Background: a receiver and speed-controller board hangs under the lid of a small boat, above the battery. It needs a housing, one in all. The datum is the middle of the board's underside, x forward, y to port, z up.

- Board: 38 x 52 x 1.6 mm, with 2.5 mm holes on a 31 x 45 mm pattern. Its leads are soldered on before it is housed.
- Aft side: a socket 10.2 mm wide and 5.2 mm high on the board at y = 14; six 2.1 mm leads at z = 7.9, between y = -18 and 4, to be gripped together with the cover.
- Port side: a 1.2 mm lead at x = -10, up to z = 7.9.
- Starboard side: a switch lever 2 mm wide with 2 mm of travel, centred at x = -2, z = 3.8.
- A separate cover closes it from below, 2.4 mm under the board.
- Above is a flat plate, 46 x 60 mm, from which it hangs. The battery lies 26 mm below that plate.

The board comes with its leads on and its switch lever standing out, so closed holes would block the lever and make each lead a threading job. Every opening is therefore a slot that runs down to the open lower edge, and board and leads go in together from below.

The case measures 42 x 56 mm. Walls of 1.4 mm leave 0.6 mm round the board. With 16.4 mm of height it fits between plate and battery with room for the cover. The roof is 1.6 mm thick, flat and unbroken, so that foam tape can hold it to the plate.

Four 5 mm posts come down from the roof to the board's upper face. Their 1.8 mm pilots take tapping screws that clamp cover, board and case at once.

The slot for the six leads is 25.1 mm wide and ends at z = 8.85, a little below the leads' tops, so that they are pressed when the cover closes.

One piece doesn't pay for a mould. It is printed in ABS on its roof, which leaves the cavity open upwards and free of supports.

The part in build123d (millimetres):

```python
"""Radio case. Open below; the board goes in against its four posts."""

from build123d import *

POWER_WIRE = 2.1  # 1 mm2 lead in thin PVC, which takes hot-melt
AERIAL_WIRE = 1.2
RADIO_L = 42
RADIO_W = 56
RADIO_CORNER = 2
CASE_WALL, CASE_ROOF, CASE_TOP = 1.4, 1.6, 14
SPACER_H = 2.4
BOARD_T = 1.6
POST_PITCH = (31, 45)
POST_D = 5
POST_PILOT = 1.8
SERVO_SOCKET_Y = 14
SERVO_SOCKET = (12.5, 10.2, 5.2)
SWITCH_AT, SWITCH_BODY, SWITCH_LEVER, SWITCH_TRAVEL = (-2, -24), (8.6, 4.5, 4.4), (2, 4, 1.5), 2
BATTERY_LEAD_Y = (-14.5, -18)
MOTOR_LEAD_Y = (-4, 4)
AERIAL_PAD = (-10, 21.5)
WIRE_Z, WIRE_GRIP = BOARD_T + 3 * POWER_WIRE, 0.2  # they leave the case at this height, pinched by a tongue of the cover
GATE_Y, GATE_W = (MOTOR_LEAD_Y[1] + BATTERY_LEAD_Y[1]) / 2, MOTOR_LEAD_Y[1] - BATTERY_LEAD_Y[1] + POWER_WIRE + 1  # their opening
UP = (Align.CENTER, Align.CENTER, Align.MIN)

ceiling = CASE_TOP - CASE_ROOF
with BuildPart() as case:
    with BuildSketch(Plane.XY.offset(-SPACER_H)):
        RectangleRounded(RADIO_L, RADIO_W, RADIO_CORNER)
    extrude(amount=SPACER_H + CASE_TOP)
    with BuildSketch(Plane.XY.offset(-SPACER_H)):
        RectangleRounded(RADIO_L - 2 * CASE_WALL, RADIO_W - 2 * CASE_WALL, RADIO_CORNER - CASE_WALL)
    extrude(amount=SPACER_H + ceiling, mode=Mode.SUBTRACT)
    with BuildSketch(Plane.XY.offset(BOARD_T)):
        with GridLocations(*POST_PITCH, 2, 2):
            Circle(POST_D / 2)
            Circle(POST_PILOT / 2, mode=Mode.SUBTRACT)
    extrude(amount=ceiling - BOARD_T)
    wall = 2 * CASE_WALL + 0.4
    with Locations((-RADIO_L / 2, SERVO_SOCKET_Y, -SPACER_H)):
        Box(wall, SERVO_SOCKET[1] + 0.6, SPACER_H + BOARD_T + SERVO_SOCKET[2] + 0.3, align=UP, mode=Mode.SUBTRACT)
    with Locations((-RADIO_L / 2, GATE_Y, -SPACER_H)):  # leads of battery, fuse and motor
        Box(wall, GATE_W, SPACER_H + WIRE_Z + (POWER_WIRE - WIRE_GRIP) / 2, align=UP, mode=Mode.SUBTRACT)
    with Locations((AERIAL_PAD[0], RADIO_W / 2, -SPACER_H)):  # aerial lead
        Box(AERIAL_WIRE + 1.3, wall, SPACER_H + WIRE_Z, align=UP, mode=Mode.SUBTRACT)
    with Locations((SWITCH_AT[0], -RADIO_W / 2, -SPACER_H)):  # switch lever
        Box(SWITCH_LEVER[0] + SWITCH_TRAVEL + 1, wall, SPACER_H + BOARD_T + SWITCH_BODY[2], align=UP, mode=Mode.SUBTRACT)

result = case.part
```
